- Job: the hollow pivot on which a rover's wheel pod rocks ±15° against the hull. The pod's cables run through it.
- Datum: the face against the pod's plate; distances run toward the hull.
- Plate: a recess 150 mm across and 2 mm deep, with six M10 threads on a 128 mm circle, the first on the horizontal.
- Hull housing from 20 to 117 mm: bronze bushes of 70 mm bore at 30–60 and 87–117 mm, which close slightly when pressed in, and a 70 mm lip seal at 21–29 mm. A 3 mm thrust washer lies on each end. Beyond it a self-locking KM13 nut (M65 × 2, 14 mm wide) leaves 0.2 mm of end play.
- Cables: three of 9 mm, with 28 mm plugs already fitted. They turn upward at the plate. Water must drain.
- Load: 7.6 kN upward, 255 mm on the pod's side of the datum.
- 20 a year.

Bending is worst at the outer bush, 300 mm from the load: 7.6 × 0.3 = 2.28 kN·m. A 70 mm tube with a 52 mm bore sees 98 MPa there, which C45 carries with ease. The bore lets a 28 mm plug pass beside the cables.

I turn it from thick tube, with journal, relief and thread in one set-up so that they run true. The journal is 69.86 mm, which leaves play after the bushes close. The M65 thread ends in a 62 mm relief groove. Its wall is only 5 mm, but it lies beyond the inner bush, where there is no bending.

The 17 mm flange centres in the plate's recess. A 40 × 12 mm groove in its face leads up and out: three cables at 14 mm spacing take 37 mm, and the depth allows for the 2 mm recess. The open groove lets the finished harness be laid in. The groove cuts away the bore's chamfer and, left plain, would meet the bore in a sharp edge, 12 mm from the datum, just where the cables turn up; it could cut through their insulation. So I round that edge to 3 mm, and have the groove's other edges broken by 0.5 mm after milling. A 16 × 4 mm groove at the bottom drains the bore.

The part in CadQuery (millimetres):

```python
"""Trunnion."""

import cadquery as cq

CLEAR = {3: 3.4, 4: 4.5, 5: 5.5, 6: 6.6, 8: 9, 10: 11, 12: 13}
HULL_T = 4
POD_IN = 358
CASE_W = 58
BACK_W = POD_IN - CASE_W - HULL_T
DISC_T, PILOT_DEPTH = 18, 2
JOURNAL_D, TRUNNION_BORE, TRUNNION_FLANGE, TRUNNION_PCD = 70, 52, (150, 17), 128
TRUNNION_W = BACK_W - DISC_T + PILOT_DEPTH
CABLE_SLOT, DRAIN_SLOT = (40, 12), (16, 4)
SLOT_EDGE_R = 3  # where the cables bend from the bore into their slot; the slot's other edges are broken by 0.5 after milling
BARREL_W, THRUST_T, END_PLAY = 163, 3, 0.2
PIVOT_NUT, PIVOT_RELIEF = (65, 85, 14), (62, 4)  # KM13 locknut
JOURNAL_END = TRUNNION_W - BARREL_W + THRUST_T

reach, flange_t = TRUNNION_FLANGE[0] / 2, TRUNNION_FLANGE[1]
bore = TRUNNION_BORE / 2
flange_r = reach - 0.03
journal_r = JOURNAL_D / 2 - 0.07
thread_r = PIVOT_NUT[0] / 2
relief_r = PIVOT_RELIEF[0] / 2  # the groove at the end of an outside thread
shoulder = JOURNAL_END + END_PLAY
top = JOURNAL_END + 18

trunnion = (
    cq.Workplane("XZ")
    .polyline([
        (bore + 2, 0), (flange_r - 0.5, 0), (flange_r, 0.5),
        (flange_r, flange_t - 1), (flange_r - 1, flange_t), (journal_r, flange_t),
        (journal_r, shoulder - 0.8), (journal_r - 0.8, shoulder),
        (relief_r, shoulder), (relief_r, shoulder + PIVOT_RELIEF[1]), (thread_r, shoulder + PIVOT_RELIEF[1]),
        (thread_r, top - 1.5), (thread_r - 1.5, top),
        (bore + 1, top), (bore, top - 1), (bore, 2),
    ])
    .close()
    .revolve(360, (0, 0, 0), (0, 1, 0))
)

bolt_holes = (
    cq.Workplane("XY")
    .polarArray(TRUNNION_PCD / 2, 0, 360, 6)
    .circle(CLEAR[10] / 2)
    .extrude(flange_t)
)

width, depth = CABLE_SLOT
low = depth + SLOT_EDGE_R
# the slot's floor, rounded into the bore
swept = (
    cq.Workplane("XZ")
    .moveTo(0, 0)
    .lineTo(reach, 0)
    .lineTo(reach, depth)
    .lineTo(bore + SLOT_EDGE_R, depth)
    .tangentArcPoint((bore, low), relative=False)
    .lineTo(0, low)
    .close()
    .revolve(360, (0, 0, 0), (0, 1, 0))
)
cable_slot = (
    cq.Workplane("XY")
    .box(width, reach, flange_t, centered=(True, False, False))
    .intersect(swept)
)

width, depth = DRAIN_SLOT
drain_slot = (
    cq.Workplane("XY")
    .center(0, -reach / 2)
    .rect(width, reach)
    .extrude(depth)
)

result = trunnion.cut(bolt_holes).cut(cable_slot).cut(drain_slot)
```
